A small screw actuator lifts each of the sweeper's disc brushes. This piece holds its 10 mm pin on both sides of the actuator's eye, and stands on the flat steel cheek of a bracket through which the same pin passes.

Take the pin's axis and the cheek's face as datum. The eye is 21 mm wide, centred 21 mm off the cheek. The actuator leaves to one side. On the other, the eye's rounded end can reach 24 mm past the axis. The cheek extends 29 mm on that side, where its last 8 mm round away into a bend, and 25 mm on the actuator's, flat to the edge.

The pull or push is 2 kN, square to the pin and up to 32° off the line between those two sides. At two of the four places an 8 mm spring anchor, loaded with 150 N, sits parallel to the pin, 34 mm from it on the side away from the actuator. Road spray reaches everything. 400 a year.

A C-shaped fork, laser-cut from 20 mm S235 plate, needs no bending and no joint between its cheeks. The slot is 22 mm wide for the 21 mm eye. It ends 25 mm from the pin, which just clears the eye's 24 mm reach.

The inner cheek is 10 mm thick because that fills the space between bracket and eye. The outer one is 5 mm. Taking half the load, it sees about 48 MPa where it leaves the web: 530 N × 25 mm in bending plus 848 N in tension.

The foot sits on the bracket's flat for 34 mm, up to where the bend begins 21 mm past the pin, and is welded there along both sides. The web starts 4 mm farther on, so the outer cheek's half of the load returns through the 10 mm inner one alone. There 848 N × 29.5 mm, from the middle of one cheek to the middle of the other, gives 75 MPa. With 17 MPa from 530 N × 21 mm and 4 MPa of tension that makes about 96 MPa, and the anchor's spring adds some 20. The plate yields at 225 MPa.

The web is 18 mm deep, which leaves 5 mm of steel on each side of the 8 mm anchor hole. All four pieces have that hole, so there is only one kind.

Both holes run through the cut edges. The fork is welded to the bracket and its holes are then reamed, so that the pin passes bracket and fork in one line.

CAD program (OpenSCAD, mm):

```openscad
// Ram fork. Stands on a hanger's cheek, and holds the actuator's pin on both sides of the eye.

$fn = 96;
eps = 0.01;

LINK_X = 130;
HANGER_IN = 56;
HANGER_T = 4;
BRUSH_RAM_X = 77;
HANGER_OUT = HANGER_IN + 2 * HANGER_T;
RELIEF_POST = 34;
SMALL_FORK = 22;
SMALL_LUG_T = 5;

near = LINK_X - HANGER_OUT / 2 - BRUSH_RAM_X - SMALL_FORK / 2;
far = near + SMALL_FORK;
top = far + SMALL_LUG_T;

front = -13;
back = 43;
throat = 25;
width = 20;
corner_r = 3;
throat_r = 2;

// A flat piece that stands across x, so that it serves on either side.
module plate(t) {
    rotate([90, 0, 90])
        linear_extrude(t, center = true)
            children();
}

// A round hole along z, through the whole part.
module hole(d, y = 0) {
    translate([0, y, -eps])
        cylinder(d = d, h = top + 2 * eps);
}

module outline() {
    hull() {
        translate([front, 0])
            square([back - front, eps]);
        translate([front, top - eps])
            square(eps);
        translate([back - corner_r, top - corner_r])
            circle(corner_r);
    }
}

module slot() {
    hull() {
        translate([front - 1, near])
            square([1, SMALL_FORK]);
        for (z = [near + throat_r, far - throat_r])
            translate([throat - throat_r, z])
                circle(throat_r);
    }
}

difference() {
    plate(width)
        difference() {
            outline();
            slot();
        }
    hole(10);
    hole(8, RELIEF_POST);
}
```
